Children must not reach the coin cell of a palm-worn radio sender, so its door has to open only with a tool and keep its screw when open, as IEC 62368-1 asks; 30,000 a year. Measured from the centre of the case's open face, the opening is 59.8 x 21.4 mm, the end wall at x = -29.9 to -31 has two windows 4.6 mm wide at y = -5 and 5, from 2 to 3.3 mm deep, and the board's underside is 6.9 mm deep, free of parts at (-24.6, 6). An M2 x 8 screw with a 4 mm head goes in at (25.2, -5), through the board into a brass insert that starts 7.9 mm deep, and a 4.6 x 0.3 mm washer that grips its thread is available.

One screw is enough if the other end hooks in. Two tongues, 4 mm wide and 1 mm thick, reach about 0.9 mm into the case's windows, and the lid swings shut about them.

The screw passes through a 7.4 mm boss. Its head sits in a well 2.4 mm deep, below the surface that lies on the palm. Behind a 1.1 mm web, a second well of 5.2 mm holds the washer. Undone, the screw can back out 3.1 mm before the washer meets the web. It has only 2.5 mm of thread in the insert, so it comes free of the case but stays in the lid.

Boss and a slim post both reach the board's underside, so tightening the screw does not bow the 1.1 mm plate. The plate is 59.2 x 21.1 mm, loose enough to tilt in. It is injection moulded in ABS; the core reaches up under the tongues, so no slide is needed.

CAD program (build123d, mm):

```python
"""Sender lid. The door to the cell opens only with a screwdriver. The keeper lets the screw back out of its insert, but not out of the lid."""

from math import radians, tan
from build123d import *

DRAFT = 0.6
SENDER_W = 62
SENDER_L = 23.6
SENDER_WALL = 1.1
SENDER_DECK = 6.9
SENDER_POST = (-24.6, 6)
TONGUES, TONGUE_W, TONGUE_L, TONGUE_Z = (-5, 5), 4, 1.2, (2, 3)  # they hook the cell's lid into the case
LID_SCREW = (25.2, -5)
LID_SCREW_Z = 2.4
LID_BOSS_D = 7.4
HEAD_WELL_D = 4.4
WASHER_WELL_D = 5.2


def outline(corners):
    with BuildSketch(mode=Mode.PRIVATE) as sketch:
        Polygon(*[c[:2] for c in corners], align=None)
        for x, y, *radius in corners:
            if radius:
                fillet(sketch.vertices().sort_by_distance((x, y, 0))[0], radius[0])
    face = sketch.face()
    return face if face.normal_at().Z > 0 else -face


def turned_y(profile):
    """A solid of revolution about Y, from corners (r, y)."""
    return Solid.revolve(outline(profile), 360, Axis.Y)


def turned_z(profile):
    return Rot(90, 0, 0) * turned_y(profile)


def boss(at, d, z0, z1):
    """A drafted boss from its root at z0 to its end, d across, at z1."""
    plane = Plane((*at, z0), z_dir=(0, 0, z1 - z0))
    return Solid.make_cone(d / 2 + abs(z1 - z0) * tan(radians(DRAFT)), d / 2, abs(z1 - z0), plane)


LID_END = SENDER_W / 2 - SENDER_WALL - 0.3

(low, high), web = TONGUE_Z, LID_SCREW_Z + SENDER_WALL
tongue = [(-LID_END, 0), (SENDER_WALL + 0.2 - LID_END, 0), (SENDER_WALL - LID_END, high), (0.3 - LID_END - TONGUE_L, high), (-LID_END - TONGUE_L, high - 0.3), (-LID_END - TONGUE_L, low), (-LID_END, low)]
head, washer = HEAD_WELL_D / 2, WASHER_WELL_D / 2
with BuildPart() as part:
    with BuildSketch():
        RectangleRounded(2 * LID_END, SENDER_L - 2 * SENDER_WALL - 0.3, 1.8)
    extrude(amount=SENDER_WALL)
    add([boss(SENDER_POST, 2, SENDER_WALL, SENDER_DECK), boss(LID_SCREW, LID_BOSS_D, SENDER_WALL, SENDER_DECK)])
    add(Pos(*LID_SCREW) * turned_z([(0, 0), (head + 0.1, 0), (head, LID_SCREW_Z), (1.1, LID_SCREW_Z), (1.1, web), (washer, web), (washer + 0.1, SENDER_DECK), (0, SENDER_DECK)]), mode=Mode.SUBTRACT)
    with BuildSketch(*[Plane.XZ.offset(y) for y in TONGUES]):
        Polygon(*tongue, align=None)
    extrude(amount=TONGUE_W / 2, both=True)

result = part.part
```
